Needed 300 times a year, this piece joins a fire monitor's outlet pipe to its screwed-on nozzle and also anchors the small actuator that changes the spray. Along the jet from the plane where the nozzle seats, a 60 × 3.2 mm stainless pipe, to be welded, ends at −12 mm; the nozzle's collar has an M64 × 2 thread from 0 to 13 mm; and its barrel starts at 14 mm with a 61 mm bore that must be sealed at 1.6 MPa. The actuator seats on a plane 42.5 mm from the axis, held by an M8 bolt at −6.5 mm that reaches 8 mm in, and pushes or pulls with up to 550 N parallel to the jet, 60 mm from the axis, while recoil adds 1,200 N.

Because it is welded to stainless pipe, it is 304 too, turned from the socket side and then from the nozzle side.

The socket is 60.8 mm by 4 mm deep in a 66 mm hub. Its 2.6 mm lip is close to the pipe's 3.2 mm, so both heat alike in welding. An 86 mm flange, 13 mm thick, seats the nozzle and gives the actuator its metal. A milled flat, 0.5 mm deep, brings its rim to 42.5 mm.

The M8 thread is 9.5 mm deep and its drilling ends 12 mm in. The waterway narrows from 53.6 to 52 mm by that point, which leaves 2.5 mm ahead of the drill's own 2 mm tip. Water also creeps round the pipe's end into the socket, whose corner lies 2.1 mm from the drilling. Across a 6.75 mm hole that wall is ample: 0.75 × 1.6 × (3.4 / 2.1)² = 3 MPa.

Ahead of the M64 × 2 thread a 60.9 mm nose enters the barrel to 28 mm. Its groove, 57 mm at the root, squeezes a 2.5 mm O-ring to about 2 mm. The wall under the groove is 2.5 mm, at 1.6 × 26 / 2.5 = 17 MPa.

The part in build123d (millimetres):

```python
"""Outlet adapter."""

from build123d import *

TUBE_D = 60
TUBE_WALL = 3.2
WATERWAY = TUBE_D - 2 * TUBE_WALL
SOCKET_D = TUBE_D + 0.8
SOCKET_L = 4
ADAPTER_D, ADAPTER_T, ADAPTER_FLAT, ADAPTER_HUB_D, ADAPTER_HUB_L = 86, 13, 42.5, 66, 3
ADAPTER_LOW = -ADAPTER_T - ADAPTER_HUB_L
ADAPTER_SOCKET = ADAPTER_LOW + SOCKET_L
OUTLET_THREAD = 64
OUTLET_L = 13
NOSE_D = 61
NOSE_END = 28
THROAT_D = 52
FOOT_BOLT_Z = -6.5
PITCH = {3: 0.5, 4: 0.7, 5: 0.8, 6: 1, 8: 1.25, 10: 1.5}
DOWN, UP = (Align.CENTER, Align.CENTER, Align.MAX), (Align.CENTER, Align.CENTER, Align.MIN)


def facing(origin, normal, x_dir=None):
    return Location(Plane(origin=origin, x_dir=x_dir, z_dir=normal))


def half_section(outside, inside=None):
    """Half section of a turned piece. Corners rise in z: (diameter, z), with a chamfer, or with 0 and a radius."""
    corners = outside + (inside or [(0, outside[0][1]), (0, outside[-1][1])])[::-1]
    with BuildSketch() as section:
        Polygon(*[(d / 2, z) for d, z, *_ in corners], align=None)
        for d, z, *edge in corners:
            if edge:
                corner = section.vertices().sort_by_distance((d / 2, z, 0))[0]
                chamfer(corner, edge[0]) if edge[0] else fillet(corner, edge[1])
    return Plane.XZ * section.sketch


def band(d1, d2, z1, z2):
    """Half section of a plain ring or groove."""
    return half_section([(max(d1, d2), z1), (max(d1, d2), z2)], [(min(d1, d2), z1), (min(d1, d2), z2)])


def grooves(*sizes):
    for size in sizes:
        revolve(band(*size), Axis.Z, mode=Mode.SUBTRACT)


def bore(d, depth):
    Cylinder(d / 2, depth, align=DOWN, mode=Mode.SUBTRACT)


def tapped(size, depth):
    bore(size, depth)
    bore(size - PITCH[size], depth + 2 * PITCH[size])


ADAPTER_OUTSIDE = [(ADAPTER_HUB_D, ADAPTER_LOW, 1.5), (ADAPTER_HUB_D, -ADAPTER_T), (ADAPTER_D, -ADAPTER_T, 0.8), (ADAPTER_D, 0, 0.5), (OUTLET_THREAD, 0), (OUTLET_THREAD, OUTLET_L - 1.5), (NOSE_D - 0.1, OUTLET_L), (NOSE_D - 0.1, NOSE_END, 0.8)]
ADAPTER_INSIDE = [(SOCKET_D, ADAPTER_LOW, 0.5), (SOCKET_D, ADAPTER_SOCKET), (WATERWAY, ADAPTER_SOCKET), (THROAT_D, FOOT_BOLT_Z), (THROAT_D, NOSE_END, 2)]
ADAPTER_RING = (NOSE_D, NOSE_D - 4, NOSE_END - 7, NOSE_END - 3.7)
ADAPTER_RELIEF = (OUTLET_THREAD, OUTLET_THREAD - 3, 0, 3)
FOOT_THREAD_L = 9.5

with BuildPart() as adapter:
    revolve(half_section(ADAPTER_OUTSIDE, ADAPTER_INSIDE), Axis.Z)
    grooves(ADAPTER_RING, ADAPTER_RELIEF)
    with Locations(facing((0, ADAPTER_FLAT, FOOT_BOLT_Z), (0, 1, 0), (1, 0, 0))):
        Box(ADAPTER_D, ADAPTER_D, ADAPTER_T, align=UP, mode=Mode.SUBTRACT)
        tapped(8, FOOT_THREAD_L)

result = adapter.part
```
